One crank per gripper, 2,000 a year. It turns a hobby servo's motion into the push that closes the jaws.

From the servo's axis:
- The drive link's M3 pin sits at a radius of 8.5 mm. It must stay fixed in the crank while the link turns on it.
- The servo's single-arm horn has a 7 mm hub, which passes through the crank, and an arm that lies flat on the crank's lower face. The arm is 16 mm long to its tip and takes a 2 mm screw 11.5 mm out. It may point in any direction.
- The link also runs just below the crank, at the same level as the horn's arm. It is 7 mm wide with a round end, and with the jaws fully open its centre line passes 7.4 mm from the servo's axis.

The servo stalls at 0.157 N m, and the link then carries about 25 N. The crank swings through 83°. Classroom use, with frequent stalls.

Horn and link share one level, so they can't share one side of the axis. The crank therefore has two ends: the link's pin at 8.5 mm on one, and a tail on the other, on which the horn lies. With the jaws fully open the link then passes the hub with 7.4 − 3.5 − 3.5 = 0.4 mm to spare.

The body is a bar 7 mm wide. A 7.3 mm hole for the hub would cut it in two, so a boss of 6 mm radius surrounds the hole and leaves 2.35 mm of wall, blended into the bar with 6 mm fillets.

Torque enters through the hub and the horn's screw, which takes 157 / 11.5 = 14 N at stall in a 2.3 mm hole. The link's pin forms its thread in a 2.6 mm hole and stays fixed. Laser-cut 3 mm acrylic is enough for a part this short.

CAD program (CadQuery, mm):

```python
"""Claw crank."""

import cadquery as cq

T = 3  # black acrylic with its brown masking left on
FORM_D = 2.6  # an M3 screw forms its own thread, and the friction locks it
HUB_D = 7
HORN_SCREW_R = 11.5
HUB_HOLE, HORN_SCREW_HOLE = HUB_D + 0.3, 2.3
CRANK_BOSS_R = 6
BLEND_R = 6
CLAW_LEVER_W = 7
CLAW_CRANK = 8.5


def bossed_bar(start, end, width, boss_r):
    """A bar along x with a round boss blended into it at the origin."""
    boss = cq.Workplane("XY").circle(boss_r).extrude(T)
    return (
        cq.Workplane("XY")
        .center((start + end) / 2, 0)
        .slot2D(end - start + width, width)
        .extrude(T)
        .union(boss)
        .edges("|Z")
        .filter(lambda e: abs(e.Center().x) < boss_r)
        .fillet(BLEND_R)
    )


crank = (
    bossed_bar(-CLAW_CRANK, HORN_SCREW_R, CLAW_LEVER_W, CRANK_BOSS_R)
    .faces(">Z")
    .workplane(origin=(0, 0, 0))
    .hole(HUB_HOLE)
    .pushPoints([(HORN_SCREW_R, 0)])
    .hole(HORN_SCREW_HOLE)
    .pushPoints([(-CLAW_CRANK, 0)])
    .hole(FORM_D)
)

result = crank
```
